- The moving plate of a holding brake. Springs press it against a friction disc; a coil in the yoke pulls it back to free the disc.
- Datum: axis and yoke face. Spacers 10 mm long set the end plate's distance; the disc between is 5 mm thick. The stroke is 0.2 mm, and this part may add only 0.01 mm of error.
- Magnet poles of the yoke: rings from 42 to 58 mm and from 86 mm outward.
- Six springs, 7.5 mm across, 95 N each, on a 99 mm circle at 15° and every 60° on.
- Three spacers, 8 mm across, on the same circle at 45, 165 and 285°. They guide the plate and take its torque, up to 8 N m.
- Disc lining from 62 to 90 mm; a 41 mm hub turns in the middle.
- The housing's bore is 122 mm. Yearly need: 20,000.

It must carry magnetic flux and stay flat, so I blank it from 5 mm mild steel strip and grind both faces to 4.8 mm. That thickness is what the spacers leave: 10 - 5 - 0.2. Grinding also gives the ±0.01 mm.

The 108 mm outside covers the springs, which reach 49.5 + 3.75 = 53.25 mm from the axis, and it overlaps the yoke's outer pole. The 44 mm bore clears the turning hub by 1.5 mm all round and leaves nearly all of the inner pole covered.

Three notches, 8.2 mm wide and open to the rim, slide on the spacers with 0.2 mm of play. Being open, they are blanked in the same stroke as the outline. Their floors lie 45.4 mm from the axis, just outside the lining, so the rubbing face stays whole.

The model, in CadQuery:

```python
"""Armature. z = 0 is its face toward the yoke, 0.2 mm off the yoke face while the brake holds, and on it while the coil pulls."""

import math
import cadquery as cq

ARMATURE_T = 4.8
ARMATURE_D = 108
PLATE_BORE = 44
SPACER_PCD, SPACER_ANGLES, SPACER_D, SPACER_PLAY = 99, (45, 165, 285), 8, 0.2


def polar(r, angle):
    return r * math.cos(math.radians(angle)), r * math.sin(math.radians(angle))


def open_slot(pcd, angle, width, toward, length=30):
    """A slot with a round end about a spacer, running out in the direction toward."""
    return (
        cq.Workplane("XY", origin=(*polar(pcd / 2, angle), 0))
        .transformed(rotate=(0, 0, toward))
        .center(length / 2, 0)
        .slot2D(length + width, width)
        .extrude(ARMATURE_T)
    )


armature = (
    cq.Workplane("XY")
    .circle(ARMATURE_D / 2)
    .circle(PLATE_BORE / 2)
    .extrude(ARMATURE_T)
)
for angle in SPACER_ANGLES:  # notches that slide on the spacers and take the torque
    armature = armature.cut(open_slot(SPACER_PCD, angle, SPACER_D + SPACER_PLAY, angle))

result = armature
```
